This is the top of a retracting drone leg. It joins the leg's tube to the retract and swings 70°. Datum: the pivot, with the leg's axis straight down.

- Pivot: a 6 mm pin between bearing faces 45.8 mm apart.
- Link: 8 mm thick, on a 5 mm hardened pin, 22.9 mm inboard and 16.1 mm below the pivot, in the middle of the width. It pulls with up to 2.75 kN.
- Leg tube: 31.75 mm outside, 0.9 mm wall, top end 40 mm below the pivot. It must come out for service.
- A separate pinch collar, 14 mm high and bored 35.05 mm, closes on the holder's lower end.

A 3 g landing on one end of the skid bends the leg with 108 N m at the tube's top. Spray and grit. 240 a year.

The lower half is a round socket, so I turn it from 6061-T6 bar and mill the head.

**Socket.** 35 mm outside to suit the collar, bored 31.9 mm, and 76 mm deep so that the tube is held over more than twice its diameter. Even alone, this section (1,305 mm³) would carry 108 N m at 83 MPa. A 1.6 mm slit through one side of the lower end lets the collar squeeze it onto the tube, and the tube slides out again when the collar is loosened.

**Head.** 45.6 mm wide, which leaves 0.2 mm between the bearing faces. The full width guides the pin against twist.

**Fork.** Two 4.8 mm cheeks straddle the link with a gap of 8.4 mm. The pin presses them with 2,750 / (2 x 5 x 4.8) = 57 MPa. Its holes are 4.98 mm, so the pin is pressed in and turns only in the link. A 50 mm disc cutter opens the gap.

CAD program (FreeCAD, mm):

```python
"""Leg holder."""

import math
import FreeCAD as App
import Part
from FreeCAD import Vector


def polar(radius, degrees):
    return radius * math.cos(math.radians(degrees)), radius * math.sin(math.radians(degrees))


BACK = Vector(0, 1, 0)
CLAMP_GAP = 0.15
DOWEL_PRESS = 0.02
STRUT_D = 31.75
HOLDER_D, HOLDER_W, HOLDER_HEAD, HOLDER_SEAT, HOLDER_END, HOLDER_SLIT = 35, 45.6, 30, 40, 116, 15
SLIT = 1.6
ROCKER_R = 28
ROCKER_ANGLE = 55
FORK_W = 18
FORK_GAP = 8.4
LINK_PIN = 5
SAW_D, FORK_SAW, SLIT_SAW = 50, -39, -35
ROCKER_AT = polar(ROCKER_R, 270 - ROCKER_ANGLE)
PIN_D = 6


def cross_cylinder(x, z, diameter, width):
    """A cylinder along Y, centred on the XZ plane."""
    return Part.makeCylinder(diameter / 2, width, Vector(x, -width / 2, z), BACK)


def revolved(profile):
    """A closed profile of (diameter, place along the axis), turned about Z."""
    points = [Vector(d / 2, 0, s) for d, s in profile]
    section = Part.Face(Part.makePolygon(points + points[:1]))
    return section.revolve(Vector(0, 0, 0), Vector(0, 0, 1), 360)


def extruded(wire, width):
    """A closed wire on the XZ plane, extruded half the width each way."""
    face = Part.Face(wire)
    face.translate(Vector(0, -width / 2, 0))
    return face.extrude(Vector(0, width, 0))


def cross_edges(shape, low, high):
    """The edges along Y whose height is between low and high."""
    return [e for e in shape.Edges
            if abs(e.CenterOfMass.y) < 0.01 and e.BoundBox.ZLength < 0.01
            and low < e.CenterOfMass.z < high]


(x, z), bore = ROCKER_AT, STRUT_D + CLAMP_GAP
collar = revolved([(0, -HOLDER_HEAD), (HOLDER_D, -HOLDER_HEAD), (HOLDER_D, -HOLDER_END), (bore + 1, -HOLDER_END), (bore, 0.5 - HOLDER_END), (bore, -HOLDER_SEAT),
                   (25, -HOLDER_SEAT), (25, -HOLDER_HEAD - 2), (0, -HOLDER_HEAD - 2)])

top = Part.Arc(Vector(8, 0, 0), Vector(0, 0, 8), Vector(-8, 0, 0)).toShape()
sides = Part.makePolygon([Vector(px, 0, pz) for px, pz in [
    (-8, 0), (-8, -24), (-18, -24), (-18, -HOLDER_HEAD), (18, -HOLDER_HEAD), (18, -24), (8, -24), (8, 0)]])
head = extruded(Part.Wire([top] + sides.Edges), HOLDER_W)
head = head.makeFillet(5, [e for e in cross_edges(head, -25, -20) if abs(abs(e.CenterOfMass.x) - 8) < 0.01])

# fork for the link
lug = extruded(Part.makePolygon([Vector(px, 0, pz) for px, pz in [
    (0, 0), (-8, 0), (-8, z + 6.5), (x - 6.5, z + 6.5), (x - 6.5, z - 3), (-18, -25), (-18, -HOLDER_HEAD), (0, -HOLDER_HEAD), (0, 0)]]), FORK_W)
lug = lug.makeFillet(5, cross_edges(lug, -26, z + 7))

piece = head.fuse(lug).removeSplitter().fuse(collar).removeSplitter()
piece = piece.cut(cross_cylinder(FORK_SAW, z, SAW_D, FORK_GAP))
piece = piece.cut(cross_cylinder(0, 0, PIN_D, HOLDER_W))
piece = piece.cut(cross_cylinder(x, z, LINK_PIN - DOWEL_PRESS, FORK_W))

# sawn slit under the collar
slit = Part.makeBox(SAW_D, SLIT, 2 * HOLDER_SLIT, Vector(SLIT_SAW - SAW_D / 2, -SLIT / 2, -HOLDER_END - HOLDER_SLIT))
slit = slit.fuse(cross_cylinder(SLIT_SAW, HOLDER_SLIT - HOLDER_END, SAW_D, SLIT)).removeSplitter()
piece = piece.cut(slit)

result = piece.removeSplitter()
Part.show(result)
```
